Design the top of a microscope's lamp: it closes the lamp tube, carries the LED and its glass, and cools them. Heights are from the tube's top face. The tube is 68.9 mm outside and 60 mm inside, with two M3 set screws 3 mm below that face. A 5 W LED on a 25 mm round board faces down from 23 mm up, on two M3 screws 17 mm apart. Below it lie a 2 mm diffuser, its upper side at 4.5 mm, and a 50 mm collector lens with a 2.6 mm edge, which bulges downward; both go in from below. When the lamp is lowered, the tube sinks into a collar of 69 mm bore and 76 mm outside until this part stops it. Users pull the lamp up by it with 36 N. A 3.4 mm cable arrives from behind and below, in a 6.5 mm rubber sleeve. It is wiped with ethanol, and 3,000 are made yearly.

Tube, glass and LED share one axis, and 5 W has to get out, so the cap is turned from aluminium bar and anodised.

The LED is screwed flat to an 11 mm thick top, which spreads its heat and has depth for 7 mm screw holes. Twenty radial slots, 4 mm wide and 3 mm deep, add about 2,000 mm² to the top's 3,850 mm².

The glass rests on a 1.5 mm ledge under a 47 mm opening. An M52 x 0.75 thread below it takes a retaining ring, so diffuser and lens go in from the open end.

A ring dovetail 7 mm long enters the tube with 0.08 mm of play. The set screws press on its cone and draw the cap down onto the tube's face. The flange above is 78 mm across, wider than the collar, and so stops the lamp at the bottom of its travel.

The cable's hole slopes down 20° toward the outside, to meet the cable as it comes up.

CAD program (FreeCAD, mm):

```python
"""Lamp cap."""

import math
import FreeCAD as App
import Part
from FreeCAD import Vector

UP, DOWN = Vector(0, 0, 1), Vector(0, 0, -1)
COARSE = {2: 0.4, 3: 0.5, 4: 0.7, 5: 0.8, 6: 1}  # ISO pitches
FINE = 0.75  # pitch of the retaining ring's thread
RUN_OUT = 1.4


def hole(at, along, d, depth, tap=0):
    """A drilled hole: depth at full size, the length that is tapped."""
    return dict(at=at, along=along, d=d, depth=depth, tap=tap)


def socket(d, mouth, end):
    """Profile of a fine inside thread with its run-out, from the mouth inward."""
    core = (d - FINE) / 2
    return [(d / 2, mouth), (d / 2, end), (core, end), (core, end + math.copysign(RUN_OUT, end - mouth))]


def dovetail(d, screw, length):
    """Profile of a ring dovetail under a shoulder at z = 0. Set screws, their own size below the shoulder, bear on its cone and draw it home."""
    neck = d / 2 - 0.4 * screw
    return [(neck, 0), (neck, -1.15 * screw), (d / 2, -1.85 * screw), (d / 2, -length)]


def lens_seat(d, mouth, seat, glass):
    """Profile of a bore for glass of that diameter and length, with the thread for its ring."""
    way = math.copysign(1, mouth - seat)
    start = socket(d + 2, mouth, seat + way * (glass + 2))
    return start + [(d / 2 + 0.05, start[-1][1]), (d / 2 + 0.05, seat)]


LAMP_BORE = 60
DOVETAIL_L = 7
DOVETAIL_PLAY = 0.08
CAP_H, CAP_CEILING, CAP_SEAT = 34, 23, 4.5
CAP_BUSH = App.Placement(Vector(35, 0, 10), App.Rotation(Vector(0, 1, 0), 110))
CAP_SLOTS, CAP_SLOT = 20, (4, 3, 18)  # width, depth, inner radius
BIG_LENS, BIG_EDGE, DIFFUSER_T, LED_SCREW = 50, 2.6, 2, 8.5


def turned(profile):
    points = [Vector(x, 0, z) for x, z in profile]
    face = Part.Face(Part.makePolygon(points + points[:1]))
    return face.revolve(Vector(0, 0, 0), Vector(0, 0, 1), 360)


def drills(holes):
    """What the holes take away."""
    cutters = []
    for h in holes:
        r = h["d"] / 2
        core = r - COARSE[h["d"]] / 2 if h["tap"] else r
        threaded = [(r, h["tap"]), (core, h["tap"])] if h["tap"] else []
        cutter = turned([(0, -1), (r, -1), *threaded, (core, h["depth"]), (0, h["depth"] + 0.6 * core)])
        cutter.Placement = App.Placement(h["at"], App.Rotation(UP, h["along"]))
        cutters.append(cutter)
    return cutters


CAP_GLASS = DIFFUSER_T + BIG_EDGE
LAMP_CAP = [(0, CAP_CEILING), (BIG_LENS / 2 - 1.5, CAP_CEILING), (BIG_LENS / 2 - 1.5, CAP_SEAT), *lens_seat(BIG_LENS, -DOVETAIL_L, CAP_SEAT, CAP_GLASS)[::-1],
            *dovetail(LAMP_BORE - DOVETAIL_PLAY, 3, DOVETAIL_L)[::-1], (39, 0), (39, 2), (35, 5), (35, CAP_H - 4.5), (34.3, CAP_H - 2), (32.5, CAP_H), (0, CAP_H)]
CAP_HOLES = {"lamp": [hole(Vector(0, y, CAP_CEILING), UP, 3, 7, tap=5.5) for y in (-LED_SCREW, LED_SCREW)],
             "cable": [hole(CAP_BUSH.multVec(Vector(0, 0, 1)), CAP_BUSH.Rotation.multVec(DOWN), 6, 15)]}

width, depth, inner = CAP_SLOT
a = Vector(inner, -width / 2, CAP_H)
b = Vector(inner + 20, -width / 2, CAP_H)
c = Vector(inner + 20, width / 2, CAP_H)
d = Vector(inner, width / 2, CAP_H)
outline = Part.Wire([
    Part.LineSegment(a, b).toShape(),
    Part.LineSegment(b, c).toShape(),
    Part.LineSegment(c, d).toShape(),
    Part.Arc(d, Vector(inner - width / 2, 0, CAP_H), a).toShape(),
])
slot = Part.Face(outline).extrude(Vector(0, 0, -depth))
slots = [slot.rotated(Vector(0, 0, 0), Vector(0, 0, 1), i * 360 / CAP_SLOTS) for i in range(CAP_SLOTS)]

cap = turned(LAMP_CAP)
cap = cap.cut(slots)
cap = cap.cut(drills(sum(CAP_HOLES.values(), [])))

result = cap.removeSplitter()
Part.show(result)
```
